A folding sheet-steel handle needs a touch point at each end of its bar that shows where to lift and leads a finger to the edge. With two handles on each of 20,000 trays, that is 80,000 pads a year. Set the datum on the bar's top face, so that the bar's finger notch takes away the corner where both x and y are under 7.5 mm, with a 9 mm inner radius. The sheet is 1.5 mm thick and has 2.7 mm holes at (18, 7) and (7, 18). It ends along the line x + y = 51.5 mm, and a label begins at y 29. A lid lies 6.5 mm above the sheet, and a drive 1.4 mm below it.

Colour does half of this job, so the pad is moulded in light blue PC-ABS. It is an L that wraps the finger notch. Its inner corner is a 10 mm scoop, set back 4.5 mm from the notch's edges, so the fingertip slides down onto the steel and under it.

The pad is 3 mm thick, less than half of the room under the lid, and its top edge is rounded by 0.8 mm. It ends at 24.5 mm, short of the label, and its cut-off corner stays almost 9 mm inside the sheet's edge.

Two 2.5 mm pegs go through the holes and are heat-staked below. Two pegs also stop the pad from turning. Their heads are 4 mm wide and 0.7 mm high, which leaves 0.7 mm to the drive.

CAD program (FreeCAD, mm):

```python
"""Grip pad."""

import FreeCAD as App
import Part
from FreeCAD import Vector

HANDLE_T = 1.5
PAD = 24.5
PAD_H = 3
PAD_PEGS = [(18, 7), (7, 18)]
PAD_PEG_D = 2.5


def peg(d, t, head_d, head_h, staked):
    """A moulded peg through one sheet, after or before heat staking."""
    length = t if staked else t + head_h * (head_d / d) ** 2
    piece = Part.makeCylinder(d / 2, length, Vector(0, 0, -length))
    if staked:
        head = Part.makeCylinder(head_d / 2, head_h, Vector(0, 0, -t - head_h))
        piece = piece.fuse(head)
    bottom = min(piece.Faces, key=lambda f: f.CenterOfMass.z)
    return piece.makeFillet(0.3, bottom.Edges)


staked = True

# corners (x, y, radius)
corners = [
    (12, 0, 1.5),
    (PAD, 0, 1.5),
    (PAD, 14.5, 3),
    (14.5, PAD, 3),
    (0, PAD, 1.5),
    (0, 12, 1.5),
    (12, 12, 10),
]

points = [Vector(x, y, 0) for x, y, radius in corners]
outline = Part.makePolygon(points + points[:1])
pad = Part.Face(outline).extrude(Vector(0, 0, PAD_H))
for x, y, radius in corners:
    middle = Vector(x, y, PAD_H / 2)
    edge = min(pad.Edges, key=lambda e: e.CenterOfMass.distanceToPoint(middle))
    pad = pad.makeFillet(radius, [edge])
top = max(pad.Faces, key=lambda f: f.CenterOfMass.z)
pad = pad.makeFillet(0.8, top.Edges)

for u, v in PAD_PEGS:
    pad = pad.fuse(peg(PAD_PEG_D, HANDLE_T, 4, 0.7, staked).translated(Vector(u, v, 0)))

result = pad
Part.show(result)
```
